Six openings on a rover's legs need closing, four over wheel plugs and two over the cable bends at the body pivots, and one design should serve all of them (60 a year). Four openings are in rings 55 mm outside and 44 mm inside; the other two are 24 mm holes in flat metal faces. Every place has four M2 screw positions on a 49 mm circle, nothing behind the opening stands above its seat, stones and dry sand strike the outside, and the closure comes off whenever a wheel is unplugged.

One part fits both places if its back is flat, so I make a plain disc of 55 mm, flush with the ring's outside. It is 3 mm of 6061-T6, which takes knocks from stones over the 44 mm opening. Turning from bar suits 60 a year and needs no tool of its own.

The four 2.4 mm holes are countersunk to 4.5 mm, so no screw head stands out to catch stones. The countersinks are about 1 mm deep and leave 2 mm of metal under the heads. They end 0.75 mm inside the rim, which is why the edge is broken by only 0.4 mm.

The middle is raised by 0.5 mm, starting just inside the countersinks. The disc is painted dark blue. There is no gasket: the cap keeps out stones and most sand, not fine dust.

CAD program (CadQuery, mm):

```python
"""Cap."""

import cadquery as cq

CLEAR = {2: 2.4, 2.5: 2.9, 3: 3.4, 4: 4.5, 5: 5.5}

CAP_D = 55
CAP_T = 3
CAP_SCREW_R = 24.5
CAP = [(0, 0), (CAP_D / 2, 0), (CAP_D / 2, CAP_T - 0.4), (CAP_D / 2 - 0.4, CAP_T), (21.5, CAP_T), (21, CAP_T + 0.5), (0, CAP_T + 0.5)]

cap = (
    cq.Workplane("XZ")
    .polyline(CAP)
    .close()
    .revolve(360, (0, 0, 0), (0, 1, 0))
    .copyWorkplane(cq.Workplane("XY", origin=(0, 0, CAP_T)))
    .polarArray(CAP_SCREW_R, 0, 360, 4)
    .cskHole(CLEAR[2], 2 * 2.25, 90)
)

result = cap
```
